A sprung lever keeps microscope slides pressed into the corner of their holder. Positions count from its pivot, heights from the stage's top.

- One slide's free corner lies 33 mm right and 28 mm forward. With two slides it lies 33 mm right and 54 mm forward. The push must go right and rearward at once.
- Slides are 1 mm thick and lie on the stage. Objectives come down to 1.4 mm.
- The lever turns under the holder, in a recess from 0.2 to 1.3 mm high, whose straight rear edge is 9 mm behind the pivot. That edge must stop it both ways, 31 degrees apart.
- Pivot pin: 4 mm, 4.08 mm over its knurl, pressed in, turning with the lever.
- Spring: 22 N mm when shut, 45 N mm when open.
- One finger opens it from the left, outside the holder's edge at 8 mm, with 3 N at most.
- Ethanol and oil; a resting hand may press on it.
- 3,000 a year.

One flat shape does everything: arm, stops and thumb tab. It is laser-cut from 1 mm sheet, as thick as the slide, and lies from 0.2 to 1.2 mm above the stage. It meets the slide's edge and stays 0.2 mm under the objectives. The pin's hole is cut small and reamed to 4 mm, as a laser alone is too coarse for the press fit.

The arm sweeps forward and right to a rounded tip about 88 mm from the pivot. Its inner edge slants across the slide's corner, so the push has a rearward and a rightward part. One slide holds the arm about 6 degrees open, two about 24. The spring then gives 26 / 43 = 0.6 N and 40 / 63 = 0.6 N, nearly the same.

Round the pivot are two flat heels, 9 mm out and 31 degrees apart. One meets the recess's edge when shut, the other when open, so no stop pin is needed. Only the outer 2 mm of each flat touches; the rest of it and the round between the heels are cut back by 0.2 mm. A round of the full 9 mm would have no gap to the edge at any angle, and a lever cut 0.1 mm too large would bind there. With the cut-back, such a lever turns freely and only stops up to 2 degrees early.

The tab reaches 24 mm to the left, 16 mm beyond the holder. At 21 mm it takes 45 / 21 = 2.1 N to hold open.

Spring-hard 301 resists oil and ethanol. Where a hand presses it onto the stage, it bends by 0.2 mm and springs back flat.

CAD program (FreeCAD, mm):

```python
"""Finger. z = 0 is its underside, 0.2 mm above the stage's top."""

from math import cos, radians, sin

import FreeCAD as App
import Part
from FreeCAD import Vector

UP = Vector(0, 0, 1)
FINGER_T = 1
FINGER_HEEL = 9
HEEL_ROUND = FINGER_HEEL - 0.2  # cut back, so that only the outer 2 mm of each heel touches
FINGER_SWING = 31


def polar(r, angle, z=0):
    return Vector(r * cos(radians(angle)), r * sin(radians(angle)), z)


def arc(a, b, c):
    return Part.Arc(Vector(*a), Vector(*b), Vector(*c)).toShape()


def finger_outline():
    """Two heels meet the step under the holder, shut and open."""
    swing = App.Rotation(UP, FINGER_SWING)
    heel = [swing.multVec(Vector(x, y, 0)) for x, y in ((-5, FINGER_HEEL), (-3, FINGER_HEEL), (-3, HEEL_ROUND))]
    heel_arc = Part.Arc(
        polar(HEEL_ROUND, 90 + FINGER_SWING),
        polar(HEEL_ROUND, 90 + FINGER_SWING / 2),
        Vector(0, HEEL_ROUND, 0),
    )
    edges = [
        *Part.makePolygon([Vector(0, HEEL_ROUND, 0), Vector(4, HEEL_ROUND, 0), Vector(4, FINGER_HEEL, 0), Vector(6, FINGER_HEEL, 0), Vector(11, -5, 0)]).Edges,
        arc((11, -5, 0), (39, -27, 0), (70, -47, 0)),
        arc((70, -47, 0), (72, -51, 0), (68, -53, 0)),
        arc((68, -53, 0), (22, -34, 0), (-5, -6, 0)),
        Part.makeLine(Vector(-5, -6, 0), Vector(-22, -1, 0)),
        arc((-22, -1, 0), (-24, 2, 0), (-21, 4, 0)),
        *Part.makePolygon([Vector(-21, 4, 0), Vector(-10, 2.5, 0), *heel, polar(HEEL_ROUND, 90 + FINGER_SWING)]).Edges,
        heel_arc.toShape(),
    ]
    return Part.Face(Part.Wire(edges))


finger = finger_outline().extrude(UP * FINGER_T)
hole = Part.makeCylinder(4 / 2, FINGER_T + 2, Vector(0, 0, -1))

result = finger.cut(hole)
Part.show(result)
```
